- Stiffens a large rubber ring seal, so that it stays tight in its housing against grease pressure and the drag of its lips.
- The rubber is moulded onto this part and must bond to it.
- Datum: the shelf under the seal, z = 0.
- Housing bore: 480 mm. About 3 mm of rubber must lie between the bore and this part.
- Seal height: 11.5 mm, with at least 2.5 mm of rubber over the top.
- Inside, the seal's lips run on a 436 mm rim and need to flex: keep this part outside 450 mm diameter.
- A garter spring and the lower lip move in the space below z = 6, inside 446 mm.
- Number: 600 a year.

An angle section does the job with little metal: the upright wall backs the rubber against the bore, and the flat leg stops the ring from going out of round. It is DC01 sheet, 1.21 mm thick, which spins easily.

At 600 a year, a ring of this size is spun: a flat ring whose rim is turned over a former. That needs no pair of press dies half a metre wide. The inside bend has a radius of 1.5 mm, a little more than the sheet's thickness.

The outside is 474.4 mm, which leaves 2.8 mm to the bore for rubber. The flat leg reaches in to 454 mm and stops short of the flexing lips. The whole is 7.7 mm high. Set with its flat leg on top, at z = 8.7, it leaves 2.8 mm of rubber above and ends 1 mm over the shelf.

It is phosphated and then coated with a rubber-to-metal bonding agent before moulding, so that the rubber bonds. Phosphate alone would not hold it.

The part in CadQuery (millimetres):

```python
"""Seal case. An angle ring that keeps the outer seal tight in its housing against grease pressure and the lip's drag.

Drawn upside down, with the flat leg at the bottom: z = 0 is the leg's inner face, which in place lies 7.5 mm over the shelf.
"""

import cadquery as cq

SEAL_R = 240
OUTER_SEAL_WALL = 4
CASE_R = SEAL_R - OUTER_SEAL_WALL
CASE_T, CASE_H, CASE_BORE_R, CASE_BEND = 1.21, 6.5, 227, 1.5  # the outer seal's steel case

outside = CASE_R + CASE_T
case = (
    cq.Workplane("XZ")
    .moveTo(CASE_BORE_R, -CASE_T)
    .lineTo(CASE_R - CASE_BEND, -CASE_T)
    .tangentArcPoint((outside, CASE_BEND), relative=False)
    .lineTo(outside, CASE_H)
    .lineTo(CASE_R, CASE_H)
    .lineTo(CASE_R, CASE_BEND)
    .tangentArcPoint((CASE_R - CASE_BEND, 0), relative=False)
    .lineTo(CASE_BORE_R, 0)
    .close()
    .revolve(360, (0, 0, 0), (0, 1, 0))
)

result = case
```
